The nose-shaped front cover of a router needs its left end closed, down to the underside of the nose. Datum: frame centreline, front face of the frame, table pan surface; x to the right, y forward, z up.

- Cover's top: z = 15, from y = 1 to 45, ending at x = -640.
- Cover's brow: slopes from there to y = 90, z = -12. Its edge leaves x = -640 at y = 70, z = 0, and ends at x = -612.
- Cover's face: y = 90, ending at x = -612, down to z = -135. A separate plate closes the underside there.
- Frame's side beam: outer face x = -610, z = -102 to -2, running back from y = 0. A rail pad stands on it from y = -30 backwards.
- Frame's leg: under the beam's end, from z = -102 down; outer face x = -610, front face y = 0.
- Table pan's raised edge: a channel, open downward, that ends at y = 0. Inside it is clear from x = -628 to -602, up to z = 23; its outer lip reaches down to z = 10.
- No open gap to the frame may show from the side.
- Visible and coated.
- 300 a year.

The cover's edges already set the outline of the end. What is left to choose is how to build it, and how to close it against the frame.

All four faces come from one blank of 1.5 mm DC01, laser cut and folded, so only the edges that meet the cover and the underside need welding. The side lies at x = -640. At the front, a bend of about 54° makes the bevel that runs in to the face. At the back, a return closes the 28 mm between the side and x = -612, 1 mm clear of the frame.

From the return, an ear runs back along the side beam and the leg to y = -25. It leaves 0.5 mm to both for the coating and stops 5 mm short of the rail pad.

An ear beside the beam alone, from z = -102 to -9, is not enough: no open gap may show. It leaves the 1 mm joint open for 9 mm above it, and for 33 mm below it, along the leg. And above a return that stops at z = 0, the side's rear edge stands 4 mm off the front of the frame. So the return rises to z = 13.4, level with the side's top edge, and the ear spans z = -135 to 13.4. Its top lies inside the channel of the pan's edge, at least 8.5 mm clear of the sheet around it. Higher up, the joint borders only on the pan's edge; the frame ends at z = -2.

At the bottom, the bend between return and ear stops at z = -133.4, where the return is welded to the underside. That weld is carried round the foot of the bend, to close the last 1.6 mm.

The ear crosses the weld between beam and leg. The frame's designer is asked to have that weld ground flush on the outer face, over the front 30 mm.

Welded edges keep a 0.1 mm seam allowance on each sheet.

The part in build123d (millimetres):

```python
"""Left front corner."""

import math
from types import SimpleNamespace as Sizes
from build123d import *

X, Y, Z = Vector(1, 0, 0), Vector(0, 1, 0), Vector(0, 0, 1)
BOTH = (-1, 1)
THIN = 1.5
SHEET = 2
SEAM_GAP = 0.1  # each side of a welded corner
DECK_X = 600
FRONT_COVER = Sizes(lap=-29.5, back=1, top=15, ridge=45, corner=70, face=90, brow=-12, chin=-135, apron=62, neck=-170,
                    bottom=-233, wide=640, narrow=612, ear=-25, ear_top=13.4, ear_z=-135)  # from the deck's front edge


def facet(out, *points):
    """One flat face of a sheet's show side, which looks roughly toward out."""
    points = [Vector(p) for p in points]
    normal = sum((a.cross(b) for a, b in zip(points, points[1:] + points[:1])), Vector()).normalized()
    if normal.dot(out) < 0:
        points, normal = points[::-1], -normal
    return Sizes(normal=normal, sides=list(zip(points, points[1:] + points[:1])))


def across_x(out, half, a, b):
    """A rectangular facet between two (y, z) points, half to each side."""
    return facet(out, (-half, *a), (half, *a), (half, *b), (-half, *b))


def across_y(out, y0, y1, a, b):
    """A rectangular facet between two (x, z) points, from y0 to y1."""
    return facet(out, (a[0], y0, a[1]), (a[0], y1, a[1]), (b[0], y1, b[1]), (b[0], y0, b[1]))


def shared(side, other):
    """The stretch of a side along which another side runs, or None."""
    way = (side[1] - side[0]).normalized()
    ends = sorted((p - side[0]).dot(way) for p in other)
    low, high = max(ends[0], 0), min(ends[1], (side[1] - side[0]).length)
    return (side[0] + way * low, side[0] + way * high) if high - low > 0.5 else None


def neighbour(skin, name, side):
    """The facet that meets this side, and the number of its own side there."""
    way = (side[1] - side[0]).normalized()
    for other, face in skin.items():
        for k, edge in enumerate(face.sides):
            if other != name and all((p - side[0]).cross(way).length < 0.01 for p in edge) and shared(side, edge):
                return other, k
    return None, None


def fold(skin, t, names=None, radius=None):
    """Adds a sheet behind the named facets of a skin. Each facet is a flange, bent at this radius, or t, from the
    first one before it that it meets; where facets meet otherwise, they stand corner to corner for welding."""
    names, radius = names or list(skin), radius or t
    meets = {n: [neighbour(skin, n, side) for side in skin[n].sides] for n in names}
    parent = {n: next(p for p in names[:i] if p in [m for m, _ in meets[n]]) for i, n in enumerate(names) if i}
    flats, solids = {}, []
    for name in names:
        normal, lines = skin[name].normal, []
        for (a, b), (other, _) in zip(skin[name].sides, meets[name]):
            way, back = (b - a).normalized(), 0
            if other:
                reach = t * math.tan(math.radians(normal.get_angle(skin[other].normal)) / 2)
                convex = normal.cross(skin[other].normal).dot(way) > 0
                bent = parent.get(name) == other or parent.get(other) == name
                back = reach * convex + (reach * radius / t if bent else SEAM_GAP)
            lines.append((a + normal.cross(way) * back, way))
        points = [p + u * ((q - p).cross(v).dot(normal) / u.cross(v).dot(normal)) for (p, u), (q, v) in zip(lines[-1:] + lines, lines)]
        flats[name] = list(zip(points, points[1:] + points[:1]))
        solids.append(Solid.extrude(Face(Wire.make_polygon(points)), -normal * t))
    for name, base in parent.items():
        k, j = next((k, j) for k, (other, j) in enumerate(meets[name]) if other == base)
        (a, b), normal = shared(flats[base][j], flats[name][k]), skin[base].normal
        turn = normal.cross(skin[name].normal)
        centre = a - normal * (radius + t) if turn.dot(b - a) > 0 else a + normal * radius
        edge = Face(Wire.make_polygon([a, b, b - normal * t, a - normal * t]))
        solids.append(Solid.revolve(edge, normal.get_angle(skin[name].normal), Axis(centre, turn)))
    add(solids[0].fuse(*solids[1:], tol=1e-4) if parent else solids[0])


def front_cover_skin():
    """A nose with bevelled corners over the Y motor, and a narrower apron under it."""
    c = FRONT_COVER
    corner_z = c.top + (c.brow - c.top) * (c.corner - c.ridge) / (c.face - c.ridge)
    brow = [(c.wide, c.ridge, c.top), (c.wide, c.corner, corner_z), (c.narrow, c.face, c.brow)]
    skin = {
        "face": across_x(Y, c.narrow, (c.face, c.brow), (c.face, c.chin)),
        "brow": facet(Z, *brow, *[(-x, y, z) for x, y, z in brow[::-1]]),
        "top": across_x(Z, c.wide, (c.back, c.top), (c.ridge, c.top)),
        "step": across_x(-Y, DECK_X - 2 * SHEET, (c.back, THIN), (c.back, c.top)),
        "lap": across_x(Z, DECK_X - 2 * SHEET, (c.lap, THIN), (c.back, THIN)),
        "chin": across_x(Y, c.narrow, (c.face, c.chin), (c.apron, c.neck)),
        "apron": across_x(Y, c.narrow, (c.apron, c.neck), (c.apron, c.bottom)),
    }
    for s in BOTH:
        wide, narrow = s * c.wide, s * c.narrow
        side = [(c.back, c.top), (c.ridge, c.top), (c.corner, corner_z), (c.corner, c.chin), (c.back, c.chin)]
        cheek = [(c.back, c.chin), (c.face, c.chin), (c.apron, c.neck), (c.apron, c.bottom), (c.back, c.bottom)]
        skin["side", s] = facet(X * s, *[(wide, *p) for p in side])
        skin["bevel", s] = facet(Y, (wide, c.corner, corner_z), (narrow, c.face, c.brow), (narrow, c.face, c.chin), (wide, c.corner, c.chin))
        skin["return", s] = facet(-Y, (wide, c.back, c.top), (narrow, c.back, c.top), (narrow, c.back, c.chin), (wide, c.back, c.chin))
        skin["ear", s] = across_y(X * s, c.ear, c.back, (narrow, c.ear_top), (narrow, c.ear_z))
        skin["soffit", s] = facet(-Z, (wide, c.back, c.chin), (wide, c.corner, c.chin), (narrow, c.face, c.chin), (narrow, c.back, c.chin))
        skin["cheek", s] = facet(X * s, *[(narrow, *p) for p in cheek])
    return skin


side = -1

with BuildPart() as corner:
    fold(front_cover_skin(), THIN, [("side", side), ("bevel", side), ("return", side), ("ear", side)])

result = corner.part
```
